Surgeons drill through this tube, which a robot holds on the planned line. Datum: the holder's axis, level with its thumb screw, z toward the surgeon.

The holder has a 12 mm bore from z = -50 to 53, with an O-ring of 11.5 mm inside diameter at -46 and an M4 thumb screw at 0. The tube goes in from above, and its nose reaches the bone at -137. A stop ring, 12 mm bore and 4 mm long, sits on it from 53 to 57. A hand grip, 24 mm long, with a 12 mm bore that opens to 13 mm at both mouths, ends with it at 172. Each end takes a guide bush 14 mm long and 10.22 mm outside, which closes onto an 8 mm drill sleeve and must keep its bore.

The load is 15 N sideways at the top. It is steam-sterilised after each use. Five a year.

The tube slides in a close bore, bears a screw's point and lives in steam, so it is 420 stainless: sawn from tube of 10 mm bore, ground, hardened and ground again. Grinding the outside after hardening removes the distortion there only. The two 10.2 mm seats for the bushes are therefore ground after hardening too, true to the outside, or they could pinch the bushes and set them off the line.

In the holder it is 11.96 mm, a sliding fit. The last 2 mm taper to 11.2, which is 0.3 mm narrower than the O-ring's hole, and the edge is rounded to a radius of 0.3 mm. A nose of 11.6 would be 0.1 mm wider than the hole, and its edge could cut the ring and carry rubber into the wound. The wall round the lower bush is still 0.5 mm at the tip, less the rounding.

Between stop and grip the shank is 13.5 mm thick. Its lower shoulder places the stop ring. The upper one places the grip: it reaches 0.25 mm beyond the 13 mm mouth all round, where a shank of 12.5 mm would enter the mouth and let the grip go 0.25 mm too far. Both rings are pressed onto seats of 12.04 mm. The grip's seat is only 7 mm long and ends at z = 155, below the upper bush, which begins at 158. Higher up the wall is just 0.9 mm, and a press fit there would squeeze the bush.

The side load acts 119 mm above the holder. At 11.96 mm outside and 10 inside the stress is 15 x 119 / 86 = 21 MPa, and the top bends away by less than 0.1 mm. The size is set by stiffness and fit, not by strength.

The part in FreeCAD (millimetres):

```python
"""Guide tube. Its liners guide an 8 mm sleeve or screwdriver. The stop and the head are pressed up to the ends of its thicker shank."""

import FreeCAD as App
import Part
from FreeCAD import Vector

RUN_FIT, PRESS_FIT = 0.04, 0.02  # taken off, or put on, the shaft
HOLDER_ENDS = (-50, 53)
TUBE_D = 12
TUBE_BORE = 10
TUBE_ENDS = (-137, 172)
TUBE_HEAD_L = 24
TUBE_SEAT_D, TUBE_NOSE_D, TUBE_NOSE_L = TUBE_D + 2 * PRESS_FIT, 11.2, 2  # the nose tapers to less than the O-ring's 11.5 mm hole
TUBE_NOSE_R = 0.3  # its edge is rounded, to spare the O-ring
LINER_D = 10.2
LINER_L = 14
TUBE_SHANK_D = 13.5  # wider than the head's 13 mm mouth, so that its shoulder stops the head
TUBE_STOP_L = 4
TUBE_LAND = 7  # the head grips only here, below the liner


def turned(corners):
    """The solid turned about Z from the half section through corners (diameter, z)."""
    points = [Vector(d / 2, 0, z) for d, z in corners]
    face = Part.Face(Part.makePolygon(points + points[:1]))
    return face.revolve(Vector(0, 0, 0), Vector(0, 0, 1), 360)


TUBE_SHANK = (HOLDER_ENDS[1] + TUBE_STOP_L, TUBE_ENDS[1] - TUBE_HEAD_L)

(low, high), (start, end), d = TUBE_ENDS, TUBE_SHANK, TUBE_D - RUN_FIT
tube = turned([(TUBE_BORE, low), (TUBE_NOSE_D, low), (d, low + TUBE_NOSE_L), (d, HOLDER_ENDS[1]), (TUBE_SEAT_D, HOLDER_ENDS[1] + 0.5), (TUBE_SEAT_D, start), (TUBE_SHANK_D, start), (TUBE_SHANK_D, end),
               (TUBE_SEAT_D, end), (TUBE_SEAT_D, end + TUBE_LAND), (d, end + TUBE_LAND + 0.5), (d, high), (TUBE_BORE, high)])
nose = [e for e in tube.Edges if isinstance(e.Curve, Part.Circle) and abs(e.Curve.Radius - TUBE_NOSE_D / 2) < 1e-4]
tube = tube.makeFillet(TUBE_NOSE_R, nose)
for z in (low, high - LINER_L):
    tube = tube.cut(Part.makeCylinder(LINER_D / 2, LINER_L, Vector(0, 0, z)))

result = tube
Part.show(result)
```
